The upper shell of a bedside therapy machine's base closes over mains electronics. Datum: x rearward, y across from the middle, z up from the bed; mm.
- Tray rim at z 30: straight front at x -88; sides arc through (-88, ±116), (90, ±160), (224, ±146); rear arc through (195, 0); corners R22. Behind x 55 and beyond y -42 it ramps over the mains inlet to z 52, reached at x 108 and y -80. The tray's walls lean out 3° as they rise.
- A beam 100 wide, top z 45.5, enters from the front and ends at x 40. Its ridge, 42 wide at the foot and 32 at z 55.5, rises to z 61.5.
- At the front rim: the legs of a looped handle, 20 mm tubes at y ±101, heading 17° inward; 10 mm cable necks at y ±70.
- Six 12 mm posts carry it at (10, ±124), (110, ±42), (172, ±54).
- Power supply reaches z 42.
- Ceiling: z 71 over a 32 mm round at (0, 50), 78 elsewhere.
- Fire enclosure; wiped with disinfectant.
- 400 a year.

A fire enclosure of this size at 400 a year suits flame-retardant ABS, vacuum formed on one tool and trimmed on a router. The wall is 2.5 mm, the sides have 3° of draft and the top edge is rolled at 14 mm.

The top is one shallow arc that peaks at 72 mm. Under the round at (0, 50) it rises to 68.5, 2.5 mm under the ceiling. The beam's ridge would break through this arc at the front and run under it further back. A recess with its floor at 50 mm therefore lets the ridge out through one straight slot, 41 mm wide. The floor's underside is 2 mm above the beam, where the ridge is 40 mm wide. The slot runs on to x 43, which leaves 3 mm behind the ridge's square end and 0.5 mm at its corners. Ended at x 41, the slot's R3 corners would foul the ridge by 0.2 mm. Behind the beam's end the slot opens straight into the fire enclosure, and disinfectant can run in. Once the cover is on, the slot must therefore be sealed all round the ridge with flame-retardant silicone.

Formed sheet varies in thickness on its inner side, so each post gets a flat round seat, 12.2 mm wide, routed into the underside. The rim keeps 0.4 mm from the tray and is notched for tubes and cables.

At the raised rim the tray's wall leans out and the cover's leans in, so on one common plan their skins would lie 2 × 22 × tan 3° = 2.3 mm apart at z 52. The 2.5 mm walls would lap by only 0.2 mm, and disinfectant could gather on the ledge and run in above the mains inlet. The cover's wall therefore swings outward along each ramp, from nothing where the seam is at z 30 to 2.3 mm where it is at z 52, and keeps its 3° of draft. The skins meet along the level rim, and within 0.3 mm on the ramps, where arcs ease the swing.

That still leaves the 0.4 mm gap open above the inlet, so the tray's designer is asked for a lip: a strip of flame-retardant ABS, glued all along the inside of the tray's raised rim and standing 3 mm up behind the gap. Above the rim it is set in 1.5 mm from the tray's inner skin, which clears the cover's wall by 0.9 mm at the tightest. The tray does not have this lip yet, and no machine may be delivered without it.

The model, in CadQuery:

```python
"""Base cover."""

import math
import cadquery as cq

FLOOR_Z, SHELL_WALL, SHELL_DRAFT = 4, 2.5, 3
BASE_FRONT, BASE_SIDE, BASE_REAR, BASE_WAIST = (-88, 116), (90, 160), (224, 146), 195
BASE_CORNER = 22
BASE_ROLL = 14
CROWN = ((-100, 54), (110, 72), (230, 66))
SEAM_LOW, SEAM_HIGH, SEAM_RAMP_X, SEAM_RAMP_Y = 30, 52, (55, 108), (-42, -80)
RECESS_MOUTH, RECESS_END, RECESS_R, RECESS_FLOOR = 36, 36, 26, 50
LEAD_Y = 70
LEAD_NECK = 10
FRAME_T = 4
FRAME_Z = FLOOR_Z + SHELL_WALL
FRAME_TOP = FRAME_Z + FRAME_T
BOSS_SEAT = 12.2
FRONT_BOSSES, REAR_BOSSES, ARCH_BOSSES = ((10, 124), (10, -124)), ((110, 42), (110, -42)), ((172, 54), (172, -54))
SPINE_X = (-120, 40)
SPINE_W = 100
SPINE_H = 35
HANDLE_D = 20
HANDLE_AT = (-305, 0, 16)
HANDLE_HALF = 168
HANDLE_SPLAY, HANDLE_SLOPE, HANDLE_LEG = 17, 3.6, 306


def sin(angle):
    return math.sin(math.radians(angle))


def cos(angle):
    return math.cos(math.radians(angle))


def tan(angle):
    return math.tan(math.radians(angle))


def polar(radius, angle, about=(0, 0)):
    return (about[0] + radius * cos(angle), about[1] + radius * sin(angle))


def arc_edge(points):
    return cq.Edge.makeThreePointArc(*[cq.Vector(p) for p in points])


def bowed(runs, radii):
    """A closed outline of lines (two points) and arcs (three), with rounded corners."""
    edges = [cq.Edge.makeLine(*[cq.Vector(p) for p in run]) if len(run) == 2 else arc_edge(run) for run in runs]
    face = cq.Face.makeFromWires(cq.Wire.assembleEdges(edges))
    for run, r in zip(runs, radii):
        if r:
            at = cq.Vector(run[0])
            corner = min(face.Vertices(), key=lambda v: (v.Center() - at).Length)
            face = face.fillet2D(r, [corner])
    return face


def inset(face, by, z=0):
    """A smooth outline of lines and arcs, drawn in all round and set at a height."""
    edges = []
    for edge in face.outerWire().Edges():

        def shifted(t, d):
            along = edge.tangentAt(t)
            return edge.positionAt(t) + cq.Vector(-along.y, along.x, 0) * d

        probe = cq.Vertex.makeVertex(*shifted(0.5, 0.05).toTuple())
        way = 1 if face.distance(probe) < 1e-4 else -1
        points = [shifted(t, way * by) + cq.Vector(0, 0, z) for t in (0, 0.5, 1)]
        edges.append(cq.Edge.makeLine(points[0], points[2]) if edge.geomType() == "LINE" else arc_edge(points))
    return cq.Wire.assembleEdges(edges)


def drafted(face, by, z0, z1, angle):
    """A prism on the inset outline whose walls lean in by the angle on the way from z0 to z1."""
    lean = (z1 - z0) * tan(angle)
    return cq.Workplane(obj=cq.Solid.makeLoft([inset(face, by, z0), inset(face, by + lean, z1)], True))


RIM_OUT = 2 * (SEAM_HIGH - SEAM_LOW) * tan(SHELL_DRAFT)  # the tray leans out and the cover in: this brings their skins together on the raised rim


def eased(before, after):
    """Two arcs that lead smoothly from the end of one arc to the start of another."""
    first, last = arc_edge(before), arc_edge(after)
    start, end = first.positionAt(1), last.positionAt(0)
    leave, arrive = first.tangentAt(1), last.tangentAt(0)
    span, both = end - start, leave + arrive
    along, square = span.dot(both), span.dot(span)
    reach = square / (along + math.sqrt(along ** 2 + (4 - both.dot(both)) * square))
    knees = (start + leave * reach, end - arrive * reach)  # where the tangents at each arc's ends cross
    meet = (knees[0] + knees[1]) * 0.5
    runs = []
    for a, knee, b in ((start, knees[0], meet), (meet, knees[1], end)):
        flat = (b - a).Length / (2 * reach)
        runs.append((a, ((a + b) * 0.5 + knee * flat) * (1 / (1 + flat)), b))
    return runs


def raised_rim():
    """The cover's side and rear as runs: they swing out along the seam's ramps and round the inlet's corner."""
    (x0, x1), (y0, y1) = SEAM_RAMP_X, SEAM_RAMP_Y
    (fx, fy), (sx, sy), (rx, ry) = BASE_FRONT, BASE_SIDE, BASE_REAR
    side = arc_edge([(fx, -fy), (sx, -sy), (rx, -ry)])
    rear = arc_edge([(rx, -ry), (BASE_WAIST, 0), (rx, ry)])
    side_at, side_r = side.arcCenter(), side.radius()
    rear_at, rear_r = rear.arcCenter(), rear.radius()
    on_side = lambda x, out=0: (x, side_at.y - math.sqrt((side_r + out) ** 2 - (x - side_at.x) ** 2))
    on_rear = lambda y, out=0: (rear_at.x - math.sqrt((rear_r - out) ** 2 - y ** 2), y)
    run = lambda on, a, b, out=0: tuple(on(t, out) for t in (a, (a + b) / 2, b))
    x, y = rx, -ry
    for _ in range(20):  # closes in on the corner where the two swung arcs cross
        x = on_rear(y, RIM_OUT)[0]
        y = on_side(x, RIM_OUT)[1]
    low_side, high_side = run(on_side, fx, x0), run(on_side, x1, x, RIM_OUT)
    high_rear, low_rear = run(on_rear, y, y1, RIM_OUT), run(on_rear, y0, ry)
    return [low_side, *eased(low_side, high_side), high_side, high_rear, *eased(high_rear, low_rear), low_rear]


def base_plan():
    (fx, fy), (sx, sy), (rx, ry) = BASE_FRONT, BASE_SIDE, BASE_REAR
    lean = math.degrees(math.atan2(RECESS_MOUTH - RECESS_R, RECESS_END - fx))
    x, y = polar(RECESS_R, 90 - lean, (RECESS_END, 0))
    mouth = y + (x - fx) * tan(lean)
    runs = [
        ((rx, ry), (sx, sy), (fx, fy)),
        ((fx, fy), (fx, mouth)),
        ((fx, mouth), (x, y)),
        ((x, y), (RECESS_END + RECESS_R, 0), (x, -y)),
        ((x, -y), (fx, -mouth)),
        ((fx, -mouth), (fx, -fy)),
    ]
    rim_corners = [BASE_CORNER, 0, 0, 0, BASE_CORNER + RIM_OUT, 0, 0, 0]
    return bowed([*raised_rim(), *runs], rim_corners + [BASE_CORNER] * 3 + [0, 0, BASE_CORNER])


def crown_z(x):
    arc = arc_edge(CROWN)
    return arc.arcCenter().y + math.sqrt(arc.radius() ** 2 - (x - arc.arcCenter().x) ** 2)


def below_seam():
    """All that lies under the seam, which climbs over the inlet's corner."""
    (x0, x1), (y0, y1) = SEAM_RAMP_X, SEAM_RAMP_Y
    side = cq.Workplane("XZ").polyline([(x0, SEAM_LOW), (300, SEAM_LOW), (300, SEAM_HIGH), (x1, SEAM_HIGH)]).close().extrude(200)
    end = cq.Workplane("YZ").polyline([(y0, SEAM_LOW), (y1, SEAM_HIGH), (-190, SEAM_HIGH), (-190, SEAM_LOW)]).close().extrude(290)
    low = cq.Workplane().box(500, 400, SEAM_LOW + 20, centered=False).translate((-150, -200, -20))
    return low.union(end.intersect(side))


HANDLE = cq.Location(cq.Vector(*HANDLE_AT), cq.Vector(0, 1, 0), -HANDLE_SLOPE)
SEAM_GAP = 0.4
RIDGE_SLOT = 20.5


def leg_point(side, s):
    """A point on the axis of the handle's leg, s from the corner of the loop."""
    at = cq.Vector(s * cos(HANDLE_SPLAY), side * (HANDLE_HALF - s * sin(HANDLE_SPLAY)), 0)
    return (HANDLE * cq.Location(at)).toTuple()[0]


def leg_notch(side):
    """Where the leg passes the seam: its middle and its angle in plan."""
    a, b = leg_point(side, 0), leg_point(side, HANDLE_LEG)
    at = leg_point(side, (BASE_FRONT[0] - HANDLE_AT[0]) / cos(HANDLE_SPLAY) + 3)
    return (at[0], at[1], SEAM_LOW), math.degrees(math.atan2(b[1] - a[1], b[0] - a[0]))


def cover_body(wall, low=SEAM_LOW - 2):
    """The cover as a solid: its skin, or with a wall the room inside."""
    arc = arc_edge(CROWN)
    centre = arc.arcCenter()
    crown = cq.Workplane("XZ", origin=(centre.x, 200, centre.y)).circle(arc.radius() - wall).extrude(400)
    back = wall - (SEAM_LOW - low) * tan(SHELL_DRAFT)
    body = (
        drafted(base_plan(), back, low, 80, SHELL_DRAFT)
        .intersect(crown)
        .faces(">Z")
        .edges()
        .fillet(BASE_ROLL - wall)
    )
    mouth, half = BASE_FRONT[0] + wall + 3, SPINE_W / 2 - 4
    floor = (
        cq.Workplane("XY", origin=(0, 0, low))
        .polyline([(mouth, -half), (RECESS_END + 40, -35), (RECESS_END + 40, 35), (mouth, half)])
        .close()
        .extrude(RECESS_FLOOR - wall - low, taper=SHELL_DRAFT)
        .faces(">Z")
        .edges()
        .fillet(3 - wall)
    )
    return body.union(floor)


def block(x0, x1, half, height):
    return cq.Workplane().box(x1 - x0, 2 * half, height, centered=(False, True, False)).translate((x0, 0, 0))


def boss_seat(x):
    """The height of a boss's flat seat in the cover's underside."""
    return round(max(crown_z(x + side * BOSS_SEAT / 2) for side in (-1, 1)) - SHELL_WALL + 0.2, 1)


cover = (
    cover_body(0)
    .cut(cover_body(SHELL_WALL, SEAM_LOW - 4))
    .cut(below_seam().translate((0, 0, SEAM_GAP)))
    .cut(block(BASE_FRONT[0] - 10, BASE_FRONT[0] + 40, SPINE_W / 2 + 1, FRAME_TOP + SPINE_H + 1))
    .cut(block(BASE_FRONT[0] - 10, SPINE_X[1] + 3, RIDGE_SLOT, 80).edges("|Z").fillet(3))  # its round corners lie behind the ridge's square end
)

for side in (-1, 1):
    at, angle = leg_notch(side)
    notch = (
        cq.Workplane()
        .box(24, HANDLE_D + 3, HANDLE_D + 3)
        .edges("|X")
        .fillet(HANDLE_D / 2)
        .rotate((0, 0, 0), (0, 0, 1), angle)
        .translate(at)
    )
    lead = cq.Workplane("YZ", origin=(BASE_FRONT[0] - 5, side * LEAD_Y, SEAM_LOW)).circle(LEAD_NECK / 2).extrude(14)
    cover = cover.cut(notch).cut(lead)

for x, y in FRONT_BOSSES + REAR_BOSSES + ARCH_BOSSES:  # each boss is glued into a seat
    cover = cover.cut(cq.Workplane("XY", origin=(x, y, boss_seat(x))).circle(BOSS_SEAT / 2).extrude(-SHELL_WALL))

result = cover
```
